- Carries 20 A at 250 V from a twist-lock outlet into a cord, and locks the plug against a tug.
- All sizes run from the plug's face and axis.
- In front, the blade is meant for a NEMA L6-30 outlet: 1.52 thickness on a 12.7 mean radius, a neck 6 wide as far as 9.5, then a head 9.4 wide to 19.5. Both start at the same trailing edge, so the head overhangs on one side. A 3 mm hole sits 15.5 out and 3.5 from that edge. These widths and lengths are not yet gauged to NEMA WD 6.
- Behind, a rigid disc lies from 2 to 5. The blade comes in from the rear and has to stop there.
- The conductor is 3.31 mm² stranded copper, 2.44 across, parallel to the axis, 2.2 beyond the trailing edge and 10.9 from the axis.
- One blade may see the whole 133 N cord pull.
- 100,000 a year, for dry rooms up to 40 °C.

Current and pull both pass through the neck. In brass C260, 6 x 1.52 = 9.1 mm² carries 20 A at 2.2 A/mm² and 133 N at 15 MPa. The pull hangs on the head's overhang, 4.7 to the side of the neck's middle, so it also bends the neck: 133 x 4.7 = 625 N·mm on 1.52 x 6² / 6 = 9.1 mm³ adds 69 MPa. Quarter-hard strip yields at about 275 MPa, so the neck is strong enough at 83 MPa and I add nothing in front. The widths and lengths must be gauged to NEMA WD 6 before the die is cut.

Such numbers suit a progressive die and one strip thickness. The root, from the face to the back of the disc, is 0.6 wider than the head. Behind the disc the strip widens again and folds into a channel, which gives a shoulder of about 12 mm² to stop on the disc and take the pull.

The channel narrows over 1.5 into a two-wing crimp barrel, 6 long and 1.84 in bore. Closed, it squeezes the strands from 3.31 to 2.66 mm². Folding the conductor's joint from the same strip saves a terminal. The head's corners are rounded at 1.2, and the tip is coined 0.35 deep over 1.2 on both faces as a lead-in.

The part in CadQuery (millimetres):

```python
"""Line blade."""

from math import cos, degrees, sin
import cadquery as cq

STRANDS_D = 2.44
CRIMP_R, CRIMP_LONG, NECK_LONG, NECK_LEG = 0.92, 6, 1.5, 0.4
BLADE_R, BLADE_T, BLADE_BEND_R = 12.7, 1.52, STRANDS_D / 2
LINE_LONG, HEAD_W, NECK_W, HEAD_AT, TIP_R = 19.5, 9.4, 6, 9.5, 1.2
HOLE_D, HOLE_AT, HOLE_ROUND = 3, 15.5, 3.5
BEVEL, BEVEL_LONG = 0.35, 1.2  # lead-in on both faces of a tip
ROOT_LAND = 0.6
CARRIER_BACK = 5
BARREL_X, SHOULDER_END = 2.2, 8  # behind the disc that carries it, the blade widens into the channel of its barrel
BARREL_Z = BLADE_R - BLADE_T / 2 - BLADE_BEND_R


def across(y):
    """The plane across the plug at y, seen from its face; the outlet lies toward -y."""
    return cq.Workplane("XZ", origin=(0, y, 0))


def channel(y, r):
    """A U of strip round the barrel's axis, open to -x."""
    out = r + BLADE_T
    return (
        across(y)
        .center(BARREL_X, BARREL_Z)
        .moveTo(-NECK_LEG, out)
        .lineTo(0, out)
        .threePointArc((out, 0), (0, -out))
        .lineTo(-NECK_LEG, -out)
        .lineTo(-NECK_LEG, -r)
        .lineTo(0, -r)
        .threePointArc((r, 0), (0, r))
        .lineTo(-NECK_LEG, r)
        .close()
    )


def crimp_tail():
    """A neck and a crimped barrel; the ends of its wings butt, and the seam is left out."""
    start = SHOULDER_END + NECK_LONG
    neck = cq.Solid.makeLoft([channel(SHOULDER_END, BLADE_BEND_R).val(), channel(start, CRIMP_R).val()], True)
    barrel = (
        across(start)
        .center(BARREL_X, BARREL_Z)
        .circle(CRIMP_R + BLADE_T)
        .circle(CRIMP_R)
        .extrude(-CRIMP_LONG)
    )
    return cq.Workplane(obj=neck).union(barrel)


def blade_section(y, curve, land=0):
    """A blade's curve, with a flat land on its trailing side."""
    r, out = BLADE_R - BLADE_T / 2, BLADE_R + BLADE_T / 2
    a = curve / BLADE_R
    section = (
        across(y)
        .moveTo(0, r)
        .threePointArc((-r * sin(a / 2), r * cos(a / 2)), (-r * sin(a), r * cos(a)))
        .lineTo(-out * sin(a), out * cos(a))
        .threePointArc((-out * sin(a / 2), out * cos(a / 2)), (0, out))
    )
    if land:
        section = section.lineTo(land, out).lineTo(land, r)
    return section.close()


def stamped_blade():
    """Head that locks behind the outlet's face, neck, root in the disc, shoulder and barrel."""
    shoulder = SHOULDER_END - CARRIER_BACK
    blade = (
        blade_section(-HEAD_AT, NECK_W).extrude(-HEAD_AT)
        .union(blade_section(-LINE_LONG, HEAD_W).extrude(HEAD_AT - LINE_LONG))
        .union(blade_section(0, HEAD_W, ROOT_LAND).extrude(-CARRIER_BACK))
        .union(blade_section(CARRIER_BACK, HEAD_W, BARREL_X).extrude(-shoulder))
        .union(channel(CARRIER_BACK, BLADE_BEND_R).extrude(-shoulder))
        .union(crimp_tail())
    )
    blade = blade.faces("<Y").edges("%LINE").fillet(TIP_R)
    hole = (
        cq.Workplane("XY", origin=(0, -HOLE_AT, BLADE_R))
        .circle(HOLE_D / 2)
        .extrude(BLADE_T, both=True)
        .rotate((0, 0, 0), (0, 1, 0), -degrees(HOLE_ROUND / BLADE_R))
    )
    return blade.cut(hole)


def make_blade():
    """Crimped, and with its tip coined to a wedge."""
    tip = -LINE_LONG
    blade = stamped_blade()
    for side in (1, -1):
        r, out = BLADE_R + side * (BLADE_T / 2 - BEVEL), BLADE_R + side * (BLADE_T / 2 + BEVEL)
        bevel = (
            cq.Workplane("XY")
            .polyline([(r, tip), (out, tip), (out, tip + 2 * BEVEL_LONG)])
            .close()
            .revolve(360, (0, 0, 0), (0, 1, 0))
        )
        blade = blade.cut(bevel)
    return blade


result = make_blade()
```
